Right half of a toy chameleon's hollow head, split on the centre plane; 150,000 a year. Places are from the neck's axis at that plane.
- The head tilts 10° on a trunnion 7.6 mm across. The body's drum ends 33.6 mm out; the trunnion's cap begins 37.85 mm out at its rim and 39.35 mm out at its shoulder.
- The rim of the body's belly, under the head's lip, runs 9 mm below the axis from the mouth's corner, 66 ahead, and rises from 46 ahead to the axis's height at 6 ahead.
- Eye bezel: flange's underside centred 39.8 mm ahead, 29.6 up, 32.5 out, its axis turned 11° forward and 18° up. A cone 47.2 mm across, 27° a side, sits under a 51.4 mm flange.
- The gearbox's side lies 11 mm out. Its 3 mm pegs stand 71 ahead, 12 up, and 4 behind, 36 up. The tray of its mouth plate reaches 23.9 mm out; the wings of the tray's skirt, 29 ahead and up to 6.4 up, reach 34.8 mm out.
- The left half's screw bosses, 4.6 mm across, stand 1 mm past the seam: 52 ahead, 53.4 up, and 20 behind, 57.4 up. The 2.3 mm screws come from this side.
- The crest's tabs, 6 x 1.3 mm, lie 20 ahead and 6 behind, 61.1 up, and reach 14.8 out.
- Picked up by its head, the toy puts 2.5 N on each trunnion.

A sculpted shell with bearings and seats inside calls for moulded ABS. The wall is 1.6 mm, and the main inner walls meet it in 0.8 mm rounds.

The ear is a round boss, 35 mm across, whose inner face lies at 34.2 mm, 0.6 mm clear of the drum. Its bearing is 7.8 mm across and nearly 5 mm long, in a boss 10.8 mm across. The 2.5 N presses there with less than 0.1 MPa.

A raised mound carries the eye's tapered seat, so the bezel centres itself at its double angle.

The gearbox's front peg gets a round hole and the rear one a slot with 0.3 mm each way, so shrinkage can't strain the shell. A cross wall behind the gearbox stiffens the open back, and a palate closes the roof of the mouth before the gearbox and beside its mouth plate, which fill the middle.

At the seam, 4.7 mm sockets take the left half's bosses and line up the halves. The screws' heads sit deep in recesses. Slots of 6.3 x 1.6 mm trap the crest's tabs as the head is closed.

CAD program (build123d, mm):

```python
"""Head right, as it lies in the toy: x runs back from the nose, y out to the right, z up from the floor. The neck's axis, from which the brief measures, is at x = 88, z = 50."""

import math
from bisect import bisect
from functools import cache
from build123d import *

def polar(start, length, angle):
    return start[0] + length * math.cos(math.radians(angle)), start[1] + length * math.sin(math.radians(angle))


def bearing(start, end):
    return math.degrees(math.atan2(end[1] - start[1], end[0] - start[0]))


def ease(x, start, end):
    """Rises smoothly from 0 at start to 1 at end."""
    return (1 - math.cos(math.pi * min(max((x - start) / (end - start), 0), 1))) / 2


WALL, RIB, DRAFT = 1.6, 1.3, 0.6
COVE = 0.8  # the round in an inside corner
SLOT_PLAY = 0.3  # each way, where a second peg finds its hole whatever the shrinkage
PLAY = 0.2
SMALL_CLEAR = 2.5
SMALL_BOSS = 4.6
SCREW_RECESS, SCREW_TOWER = 5.3, 7.9
HEAD = [(0, 0, 56, 56, 2, 2, 56), (10, 22.5, 30, 87, 2, 2, 56), (23, 32, 23, 101.5, 2, 2, 56), (40, 37.5, 20, 112, 2, 2.05, 56), (60, 39, 19, 117.5, 2, 2.15, 58),
        (85, 37, 22, 119, 2, 2.4, 64), (115, 31, 34, 115, 2, 2.5, 73), (160, 0, 85, 85, 2, 2.5, 85)]
CREST = [(35, 0, 0, 107.6, 2, 2, 107.6), (43, 6, 0, 117, 2, 2, 108.6), (57, 10, 0, 127, 2, 2.1, 110.3), (78, 12, 0, 135.5, 2, 2.3, 111), (99, 10.5, 0, 138, 2, 2.4, 111),
         (110, 7, 0, 132, 2, 2.3, 111.6), (115, 0, 0, 112, 2, 2, 112)]
SEAM_JAW = 41
SEAM_BODY = 34
LIP_GAP = 0.3
NECK = (88, 50)
LIP_RISE = 1.4
HEAD_BACK = [(99, 63), (104.5, 78), (111, 95), (114.5, 108), (115.5, 124)]  # the open rear edge
NAPE, NAPE_ARCH = ((97.3, 64), (115.7, 118)), (37, 35.5)  # the wall behind the gearbox, and its arch over the neck
HEAD_SCREWS = [(36, 103.4), (108, 107.4)]
HEAD_PEGS = [(17, 62), (92, 86)]  # carry the gearbox, the first in a round hole and the second in a slot
CREST_TABS = (68, 94)
CREST_FOOT = 111
NOSTRIL, NOSTRIL_PIT = (11.5, 63), 1.4
EAR_D, EAR_IN, EAR_OUT = 35, 34.2, 37.6
NECK_DRUM_D = 30
NECK_FACE = 33.6
NECK_JOURNAL = 7.6
EYE_CENTRE, EYE_TOE, EYE_RISE = Vector(48, 33.6, 80), 11, 18
EYE_WAY = Vector(-math.sin(math.radians(EYE_TOE)), math.cos(math.radians(EYE_TOE)), math.tan(math.radians(EYE_RISE))).normalized()
EYE_REACH = EYE_CENTRE.Y / EYE_WAY.Y  # from where the two eye axes cross to a ring
EYE_CROSS = EYE_CENTRE - EYE_WAY * EYE_REACH
RING_D = 51.4
RING_LAND = EYE_REACH - 1.2
SEAT_R, SEAT_CONE = 23.6, 27
TONGUE_ORIGIN = (62.5, 54.9)
TONGUE_SLOPE = 17
PLATE_SIDE = 22
PALATE_V = (2.65, 3.95)
PALATE_FRONT = -44
SKIRT_U = -2.6


def along_tongue(u, v):
    return polar(polar(TONGUE_ORIGIN, u, TONGUE_SLOPE), v, TONGUE_SLOPE + 90)


CASE_OUT = 11.05
CUT = Mode.SUBTRACT
CLIP = Mode.INTERSECT
SIDES = (1, -1)
Y = (0, 1, 0)


def spot(axis, at, level):
    """A place of the side view ("y") or of the plan ("z"), at that level along the axis."""
    return Vector(at[0], level, at[1]) if axis == "y" else Vector(at[0], at[1], level)


def peg(axis, at, d, root, tip, draft=DRAFT):
    """A boss that is d across at its root, or a hole that is d across at its mouth."""
    start, end = spot(axis, at, root), spot(axis, at, tip)
    plane, long = Plane(start, z_dir=end - start), abs(tip - root)
    return Solid.make_cone(d / 2, d / 2 - long * math.tan(math.radians(draft)), long, plane) if draft else Solid.make_cylinder(d / 2, long, plane)


def pin(axis, at, d, root, tip):
    return peg(axis, at, d, root, tip, 0)


def outline(axis, corners, level, grow=0.0):
    """Lines and arcs anticlockwise round corners (a, b, radius of an arc about that centre); a negative radius is a hollow corner."""
    corners = [((a, b), r + grow) for a, b, r in corners]
    pairs = list(zip(corners, corners[1:] + corners[:1]))
    normals = [bearing(p, q) - math.degrees(math.acos((r - s) / math.dist(p, q))) for (p, r), (q, s) in pairs]
    edges = []
    for k, ((p, r), (q, s)) in enumerate(pairs):
        come, go = normals[k - 1], normals[k]
        sweep = (go - come) % 360 if r > 0 else -((come - go) % 360)
        edges.append(Edge.make_three_point_arc(*(spot(axis, polar(p, r, come + sweep * f), level) for f in (0, 0.5, 1))))
        edges.append(Edge.make_line(spot(axis, polar(p, r, go), level), spot(axis, polar(q, s, go), level)))
    return Wire(edges)


def prism(axis, corners, root, tip, draft=DRAFT, grow=0.0):
    """A rib or pad that tapers from its root, or a pocket that tapers from its mouth."""
    first = outline(axis, corners, root, grow)
    if not draft:
        return Solid.extrude(Face(first), spot(axis, (0, 0), tip - root))
    return Solid.make_loft([first, outline(axis, corners, tip, grow - abs(tip - root) * math.tan(math.radians(draft)))], ruled=True)


def rect(a, b, r=0.4):
    (a0, a1), (b0, b1) = sorted(a), sorted(b)
    return [(a0 + r, b0 + r, r), (a1 - r, b0 + r, r), (a1 - r, b1 - r, r), (a0 + r, b1 - r, r)]


def about(centre, size):
    return centre - size / 2, centre + size / 2


def bar(start, end, wide):
    return [(*start, wide / 2), (*end, wide / 2)]


def peg_seats(axis, pegs, d, root, tip, draft=DRAFT):
    """Bosses or holes for a set of pegs: the first is round, and the others are drawn out toward it."""
    slots = [bar(*(polar(at, way * SLOT_PLAY, bearing(at, pegs[0])) for way in SIDES), d) for at in pegs[1:]]
    return [peg(axis, pegs[0], d, root, tip, draft), *(prism(axis, corners, root, tip, draft) for corners in slots)]


def roots(builder):
    """The curved edges in which the last walls have met a skin."""
    return builder.edges(Select.NEW).filter_by(GeomType.LINE, reverse=True)


def lathe(profile):
    """The solid swept about z by a profile of (radius, z)."""
    return Solid.revolve(Face(Wire.make_polygon([(r, 0, z) for r, z in profile])), 360, Axis.Z)


def through(knots, values):
    """The natural cubic spline through the values, as a function."""
    n, steps = len(knots), [b - a for a, b in zip(knots, knots[1:])]
    rates = [(b - a) / h for a, b, h in zip(values, values[1:], steps)]
    bends = [0.0] * n
    for _ in range(40):
        for i in range(1, n - 1):
            bends[i] = (6 * (rates[i] - rates[i - 1]) - steps[i - 1] * bends[i - 1] - steps[i] * bends[i + 1]) / (2 * (steps[i - 1] + steps[i]))

    def value(u):
        i = min(max(bisect(knots, u) - 1, 0), n - 2)
        h, t = steps[i], (u - knots[i]) / steps[i]
        return values[i] + t * h * rates[i] + h * h / 6 * (((1 - t) ** 3 - 1 + t) * bends[i] + (t**3 - t) * bends[i + 1])

    return value


def seam(x):
    """Height of the belly's rim: level along the jaw, up to the neck, down to the hips."""
    return SEAM_JAW + (NECK[1] - SEAM_JAW) * ease(x, 42, 82) - (NECK[1] - SEAM_BODY) * ease(x, NECK[0], 124)


def superellipse(angle, fullness):
    c, s = math.cos(angle), math.sin(angle)
    r = (abs(c) ** fullness + abs(s) ** fullness) ** (-1 / fullness)
    return r * c, r * s


def surface(rows, half):
    """A point on the "upper", "lower" or right "side" half of a body: u runs from end to end, t round the section, both from 0 to pi."""
    x0, x1 = rows[0][0], rows[-1][0]
    knots = [math.acos(1 - 2 * (row[0] - x0) / (x1 - x0)) for row in rows]
    columns = [through(knots, column) for column in list(zip(*rows))[1:]]

    def point(u, t):
        x = x0 + (x1 - x0) * (1 - math.cos(u)) / 2
        width, bottom, top, full_below, full_above, *level = (column(u) for column in columns)
        mid = level[0] if level else seam(x)
        angle = {"upper": t, "lower": -t, "side": t - math.pi / 2}[half]
        above = half == "upper" or half == "side" and angle > 0
        across, up = superellipse(angle, full_above if above else full_below)
        y, z = width * across, (top - mid if above else mid - bottom) * up
        return Vector(x, y, mid + z * (1 - 0.014 * across)) if half == "side" else Vector(x, y * (1 - 0.022 * abs(up)), mid + z)  # leaning in from the parting

    return point


def section(points):
    return Wire([Edge.make_spline(points, parameters=list(range(len(points)))), Edge.make_line(points[-1], points[0])])


def skin(rows, half, inset=0.0, past=0.0, start=None, end=None, stations=20):
    """Half of a smooth body, lofted through its rows. inset: so far under the outer surface; past: so far beyond the parting; start, end: cut square there."""
    point, x0, x1 = surface(rows, half), rows[0][0], rows[-1][0]
    first, last = (tip if x is None else math.acos(1 - 2 * (x - x0) / (x1 - x0)) for x, tip in ((start, 0.05), (end, math.pi - 0.05)))
    beyond = {"upper": Vector(0, 0, -past), "lower": Vector(0, 0, past), "side": Vector(0, -past, 0)}[half]
    wires = []
    for i in range(stations):
        u, points = first + (last - first) * i / (stations - 1), []
        for k in range(17):
            t = math.pi * k / 16
            near = min(max(t, 0.01), math.pi - 0.01)
            normal = (point(u, near + 0.005) - point(u, near - 0.005)).cross(point(u + 0.005, near) - point(u - 0.005, near)).normalized()
            points.append(point(u, t) + normal * (inset if half == "lower" else -inset) + beyond * (1 - math.sin(t)))
        if i in (0, stations - 1):
            points = [Vector(points[4].X, p.Y, p.Z) for p in points]
        wires.append(section(points))
    return Solid.make_loft(wires)


def side_cut(line, closing, reach=70):
    """The prism across the product under or over a smooth line of the side view."""
    points, corners = [spot("y", p, -reach) for p in line], [spot("y", p, -reach) for p in closing]
    rim = [points[-1], *corners, points[0]]
    return Solid.extrude(Face(Wire([Edge.make_spline(points), *(Edge.make_line(p, q) for p, q in zip(rim, rim[1:]))])), (0, 2 * reach, 0))


@cache
def head_skin(inset):
    return skin(HEAD, "side", inset, past=inset / 2, end=120 + inset, stations=26)


def shrunk(rows, inset):
    """The rows of a small dome, drawn in by so much all round and carried down past its foot."""
    middle, half = (rows[0][0] + rows[-1][0]) / 2, (rows[-1][0] - rows[0][0]) / 2
    return [(middle + (x - middle) * (1 - 1.2 * inset / half), wide and wide - inset, 0, top - inset if wide else top - abs(inset) / 2, below, above, level - abs(inset) / 2) for x, wide, _, top, below, above, level in rows]


@cache
def crest_skin(inset):
    return skin(shrunk(CREST, inset), "upper")


EYE_PLANES = {side: Plane(EYE_CROSS, z_dir=(EYE_WAY.X, EYE_WAY.Y * side, EYE_WAY.Z)) for side in SIDES}


def eye_collar(inset):
    """The mound round the right eye."""
    top = RING_LAND - inset
    return EYE_PLANES[1] * lathe([(0, top - 7), (RING_D / 2 + 6.4 - inset, top - 7), (RING_D / 2 + 0.1 - inset / 2, top), (0, top)])


def eye_socket():
    """The tapered seat of the right eye ring, with the land round it."""
    slope = math.tan(math.radians(SEAT_CONE))
    return EYE_PLANES[1] * lathe([(0, RING_LAND - 8), (SEAT_R - 8 * slope, RING_LAND - 8), (SEAT_R, RING_LAND), (RING_D / 2 + 0.05, RING_LAND - 0.02), (RING_D / 2 + 8, RING_LAND + 5), (0, RING_LAND + 5)])


def ear_pocket():
    return peg("y", NECK, EAR_D + 1.9, EAR_OUT + 8, EAR_OUT).fuse(peg("y", NECK, EAR_D - 2 * RIB, EAR_OUT + 1, EAR_IN + WALL))


def crest_opening(grow):
    """The crest's own outline, run out through the head's rear edge."""
    return [crest_skin(-0.15 - grow), prism("y", rect((CREST[-1][0] - 4, 125), (CREST_FOOT - 0.2, 125)), -1, 4.8 + grow, grow=grow)]


def head_side_view():
    """The head's outline from the lip round the ear to the open back."""
    lip = [(x, seam(x) + LIP_GAP + LIP_RISE * (1 - ease(x, 12, 28))) for x in range(-6, 80, 4)]
    return side_cut(lip, [NECK, (130, NECK[1]), (130, 130), (-6, 130)]) - side_cut([(93, 50), *HEAD_BACK, (115.5, 132)], [(140, 132), (140, 40), (93, 40)], 80)


def nostril(r):
    return Solid.extrude(Face(Wire([Edge.make_ellipse(0.8 * r, r, Plane(spot("y", NOSTRIL, 5), (1, 0, 0), (0, 1, 0)))])), (0, 30, 0))


def palate():
    """The roof of the mouth, before the gearbox and beside the mouth plate.."""
    level, thick = sum(PALATE_V) / 2, 1.2
    front = along_tongue(PALATE_FRONT - 1, level)
    return [prism("y", bar((-2, front[1] + 0.3), front, thick), -1, 42, -0.5), prism("y", bar(along_tongue(PALATE_FRONT - 1.5, level), along_tongue(SKIRT_U + 0.5, level), thick), PLATE_SIDE + WALL + 0.5, 42, -0.5)]


@cache
def head_half():
    """What both halves share, on the right side."""
    with BuildPart() as room:
        add(head_skin(WALL))
        add(palate(), mode=CUT)
        fillet([edge for edge in room.edges(Select.NEW) if edge.center().Y > 0], COVE)
        arch = Solid.extrude(Face(Wire([Edge.make_ellipse(*NAPE_ARCH, Plane((90, 0, NECK[1]), Y, (1, 0, 0)))])), (30, 0, 0))
        add(prism("y", bar(*NAPE, 1.1), -2, 40, -DRAFT) - arch, mode=CUT)
        fillet(roots(room).sort_by(SortBy.LENGTH)[-2:], COVE)
        add(eye_collar(WALL) - palate())
        add(EYE_PLANES[1] * lathe([(0, RING_LAND - 1.7), (RING_D / 2 + 0.6, RING_LAND - 1.7), (RING_D / 2 + 12, RING_LAND + 5.5), (0, RING_LAND + 5.5)]), mode=CUT)  # backs the eye's land
        add([boss - hole for boss, hole in zip(peg_seats("y", HEAD_PEGS, 5.6, CASE_OUT, 45, -DRAFT), peg_seats("y", HEAD_PEGS, 3.15, CASE_OUT, 46))], mode=CUT)
        add([prism("y", rect(about(x, 8.8), (CREST_FOOT - 1.4, CREST_FOOT + 3)), 12.4, 30, -DRAFT) for x in CREST_TABS], mode=CUT)
        add(nostril(2.3 + RIB) - skin(HEAD, "side", NOSTRIL_PIT + RIB, start=3, end=22, stations=8), mode=CUT)  # backs the pit
    with BuildPart() as half:
        add([head_skin(0), eye_collar(0)])
        add(room.part, mode=CUT)
        add(head_side_view(), mode=CLIP)
        add(peg("y", NECK, NECK_DRUM_D + 1, 20, EAR_IN + 0.1), mode=CUT)
        add(peg("y", NECK, EAR_D, EAR_IN, EAR_OUT + 0.5))
        add([eye_socket(), ear_pocket(), *crest_opening(0)], mode=CUT)
        add(peg("y", NECK, NECK_JOURNAL + 3.2, EAR_IN + 1, EAR_OUT + 1.5))
        add(peg("y", NECK, NECK_JOURNAL + PLAY, NECK_FACE, 45, -DRAFT), mode=CUT)
        add([prism("y", rect(about(x, 6.3), (CREST_FOOT - 0.1, CREST_FOOT + 1.5)), 12, 15.4, 0) for x in CREST_TABS], mode=CUT)
        add([groove - skin(HEAD, "side", deep, start=3, end=22, stations=8) for groove, deep in ((nostril(5.5) - nostril(4.3), 0.4), (nostril(2.3), NOSTRIL_PIT))], mode=CUT)
    return half.part


def head_recesses():
    return [peg("y", at, SCREW_RECESS - 0.5, 1 + WALL, 35, -DRAFT) for at in HEAD_SCREWS]


@cache
def make_head_right():
    with BuildPart() as half:
        add(head_half())
        add([peg("y", at, SCREW_TOWER - 0.7, 0, 30, -DRAFT) & head_skin(WALL / 2) for at in HEAD_SCREWS])
        add([*head_recesses(), *(pin("y", at, SMALL_CLEAR, -1, 4) for at in HEAD_SCREWS), *(pin("y", at, SMALL_BOSS + 0.1, -1, 1) for at in HEAD_SCREWS)], mode=CUT)
    return half.part


result = make_head_right()
```
